- The oil-filled cylinder of a small rover's shock absorber. Positions are measured from the end face of the upper rod end, toward the open mouth at 44 mm.
- Rod end: nylon, M3, takes 7.2 mm of thread; its face is 6.2 mm across.
- Spring: 15 mm outside, 12.6 mm inside. It lies round the cylinder, starts at 2.5 mm and pushes back toward the rod end with up to 33 N.
- Piston: 8.9 mm. It and its stud sweep from 3 to 39 mm.
- Seal cartridge: M10 x 0.75, 5 mm long, screwed into the mouth. Its 12 mm head lies on the mouth, with an O-ring 9 x 1 mm under it.
- At the end of the stroke 170 N goes from the mouth to the rod end.
- Silicone oil inside, mud outside.
- Yearly number: 200.

The spring sets the outside: 12 mm leaves 0.3 mm all round. The piston sets the bore: 9 mm leaves 0.05 mm, so the oil goes through the piston's holes and not past it. Between them is a 1.5 mm wall.

I make the closed end, the spring's flange and the M3 stud in one piece with the cylinder, so only the mouth needs sealing. The bore ends at 2.5 mm, half a millimetre short of the piston's stud. The flange is 15.5 mm across and carries the whole spring. Its back rests on the rod end, so the 170 N doesn't go through the small stud.

At the mouth the thread ends in a 10.6 mm recess for the O-ring. The wall there is 0.7 mm, the thinnest place. 170 N on that ring of 25 mm² is 7 MPa.

All of this is round, so it is turned from 6061-T6 bar: bore, thread and recess from the mouth, then the stud. It is anodised against mud.

The part in CadQuery (millimetres):

```python
"""Shock body."""

import math
import cadquery as cq

PITCH = {2.5: 0.45, 3: 0.5, 4: 0.7, 10: 0.75}
SHOCK_STUD = 7.2
SHOCK_D, SHOCK_BORE, SHOCK_BODY_L, SHOCK_HEAD, SHOCK_HEAD_T = 12, 9, 44, 15.5, 2.5
CARTRIDGE_THREAD = 5
MOUTH_SEAL_ROOM = 10.6


def stud(d, shoulder, end):
    """A thread from its relief to its chamfer, as (radius, z) toward the end."""
    way, core = math.copysign(1, end - shoulder), d / 2 - 0.7 * PITCH[d]
    return [(core, shoulder), (core, shoulder + way * STUD_RELIEF[d]), (d / 2, shoulder + way * STUD_RELIEF[d]), (d / 2, end - way * (d / 2 - core)), (core, end)]


STUD_RELIEF = {2.5: 1.1, 3: 1.1, 4: 1.1, 10: 1.3}
MOUTH, MOUTH_THREAD = SHOCK_BODY_L - CARTRIDGE_THREAD - 1.5, SHOCK_BODY_L - STUD_RELIEF[10]
SHOCK_BODY = [(0, -SHOCK_STUD), *reversed(stud(3, 0, -SHOCK_STUD)), (SHOCK_HEAD / 2 - 1, 0), (SHOCK_HEAD / 2, 1), (SHOCK_HEAD / 2, SHOCK_HEAD_T), (SHOCK_D / 2, SHOCK_HEAD_T), (SHOCK_D / 2, SHOCK_BODY_L),
              (MOUTH_SEAL_ROOM / 2, SHOCK_BODY_L), (MOUTH_SEAL_ROOM / 2, MOUTH_THREAD), (5, MOUTH_THREAD), (5, MOUTH), (SHOCK_BORE / 2, MOUTH), (SHOCK_BORE / 2, SHOCK_HEAD_T), (0, SHOCK_HEAD_T)]


def make_shock_body():
    return cq.Workplane("XZ").polyline(SHOCK_BODY).close().revolve(360, (0, 0, 0), (0, 1, 0))


result = make_shock_body()
```
